Needed: a lid for the bearing eyes at the ends of a robot's level-keeping rods.

- The eye is 62 mm across, with a 42 mm bore. The outer bearing lies 3 mm below the eye's face and must not creep out.
- Six M4 threads on a 52 mm circle; screw heads are 7 mm across.
- In the middle, a pin's head, 26 mm across, ends level with the eye's face. It turns against the lid and must not touch it.
- The bearings are greased through an M6 nipple on the axis, with a 5 mm thread.
- Dust must stay out, grease in.
- Light endways load only. 800 a year.

A round lid with a spigot, a recess and a central thread is lathe work, so I turn it from C45, drill the screw holes and paint its outside. The spigot, the flange's underside and the thread stay bare: a coat of paint is thicker than the spigot's 0.02 mm of play a side.

The spigot is 41.96 mm across and 2.7 mm long: it centres the lid in the bore and ends 0.3 mm short of the bearing's outer ring. A full 3 mm would leave nothing for tolerances: with 0.1 mm on the spigot and 0.2 mm on the depth of the eye's bore, it could meet the ring first and hold the flange 0.3 mm off the eye, which lets dust in and grease out. At 2.7 mm the flange always seats, and the bearing can creep less than 1 mm. A 35 mm recess, 4.7 mm deep, leaves 2 mm over the pin's head, and still 1.7 mm if the bearing creeps up to the spigot.

The flange is 61 mm across, just inside the eye's edge, and 4 mm thick; the load is light. The nipple needs more depth than that, so a 36 mm boss rises another 4 mm in the middle. It gives the M6 thread 6 mm and still stays 4.5 mm clear of the screw heads. Grease enters on the axis, straight into the space over the pin, and works outward into the bearings.

The model, in CadQuery:

```python
"""Rod cap."""

import cadquery as cq

LEAD_IN = 0.5
SLIP = 0.04
CLEAR = {3: 3.4, 4: 4.5, 5: 5.5, 6: 6.6, 8: 9, 10: 11, 12: 13.5, 16: 18}

EYE_D = 62
ROD_BEARING = (20, 42, 12)
ROD_CAP_PCD = 52
SPIGOT = (ROD_BEARING[1] - SLIP, 2.7)  # the spigot ends 0.3 short of the bearing, so that the flange always seats
FLANGE = (EYE_D - 1, 4)
BOSS = (36, 4)
BORE = (35, 4.7)
TAP = (6, 6)
END = FLANGE[1] + BOSS[1]

spigot = cq.Workplane("XY").circle(SPIGOT[0] / 2).extrude(-SPIGOT[1])
boss = cq.Workplane("XY", origin=(0, 0, FLANGE[1])).circle(BOSS[0] / 2).extrude(BOSS[1])
bore = cq.Workplane("XY", origin=(0, 0, -SPIGOT[1])).circle(BORE[0] / 2).extrude(BORE[1])

result = (
    cq.Workplane("XY")
    .circle(FLANGE[0] / 2)
    .extrude(FLANGE[1])
    .edges("%CIRCLE")
    .chamfer(LEAD_IN)
    .union(spigot)
    .union(boss)
    .cut(bore)
    .faces("<Z or >Z")
    .edges()
    .chamfer(LEAD_IN)
)

# drilled and tapped holes
result = (
    result.copyWorkplane(cq.Workplane("XY", origin=(0, 0, FLANGE[1])))
    .polarArray(ROD_CAP_PCD / 2, 0, 360, 6)
    .hole(CLEAR[4], FLANGE[1])
    .copyWorkplane(cq.Workplane("XY", origin=(0, 0, END)))
    .pushPoints([(0, 0)])
    .hole(*TAP)
)
```
